- Holds an interchangeable lens in the back of an archery scope. Archers remove it by hand, and it must also clamp the ring in front of it when no lens is fitted.
- Datum: the scope's axis and the rear face of that ring, which is flat from Ø33.3 to Ø37.1.
- The housing is threaded M38 × 0.75 from the datum to 4.9 behind it, where it ends.
- A lip on the ring, Ø33.3 × 0.7 mm, carries a 1 mm O-ring that should press the lens with about 20% squeeze.
- Lens: Ø35 mm, edge 2.0 ± 0.05 mm, clear to Ø33.2. Its rear bulges 1.1 mm past the edge and must be shielded.
- Knock of 50 N on the outside; rain, and the shock of shots.
- 1,500 a year; visible, in red.

If this part tightened against the lens, it would clamp nothing once the lens was out. So its nose stops on the ring, and the lens floats on the O-ring. The recess is 2.8 mm deep: 2.0 mm of lens edge and 0.8 mm for the 1 mm cord, which is 20% squeeze.

The recess is 35.15 mm across, with a 30° lead-in that guides the lens and walls in the O-ring. Behind it, a shoulder bored 33.8 mm holds the lens by its rim, outside the clear area.

The grip is a knurled rim, 42.5 mm across and 5 mm long. It starts 5.2 mm behind the nose, so it stays 0.3 mm off the housing and can't stop the nose from seating. The rim reaches well past the lens's bulge, and its bore opens to 40.4 mm.

All of it is round, so it is turned from 6061 tube, with a relief behind the thread, and anodised red.

The part in OpenSCAD (millimetres):

```openscad
// Retainer.

$fn = 96;

THREAD_D = 38;
EDGE = 0.3;
LENS_R = 17.5;
LENS_EDGE = 2;
ORING_GAP = 0.8;
// seat for a 35 mm lens
RECESS_R = LENS_R + 0.075;
RECESS_L = ORING_GAP + LENS_EDGE;
// leads the lens in and walls the O-ring
LEAD_R = 18.1;
LEAD_L = 0.9;
RETAINER_L = 5.2;
PILOT_L = 0.6;
RELIEF_R = 18.45;
RELIEF_W = 1.2;
GRIP_R = 21.25;
GRIP_L = 5;
SHOULDER_R = 16.9;
NECK_R = 17.5;
BELL_R = 20.2;
BELL_L = 2.7;

// The rim is knurled on the lathe and drawn plain
crest = THREAD_D / 2;
neck = RETAINER_L - RELIEF_W;
end = RETAINER_L + GRIP_L;

module retainer() {
    rotate([-90, 0, 0])
        rotate_extrude()
            polygon([
                [LEAD_R, 0],
                [RELIEF_R, 0],
                [RELIEF_R, PILOT_L],
                [crest, PILOT_L + crest - RELIEF_R],
                [crest, neck],
                [RELIEF_R, neck],
                [RELIEF_R, RETAINER_L],
                [GRIP_R - EDGE, RETAINER_L],
                [GRIP_R, RETAINER_L + EDGE],
                [GRIP_R, end - EDGE],
                [GRIP_R - EDGE, end],
                [BELL_R, end],
                [BELL_R, end - BELL_L],
                [NECK_R, RETAINER_L],
                [SHOULDER_R, RECESS_L],
                [RECESS_R, RECESS_L],
                [RECESS_R, LEAD_L],
            ]);
}

retainer();
```
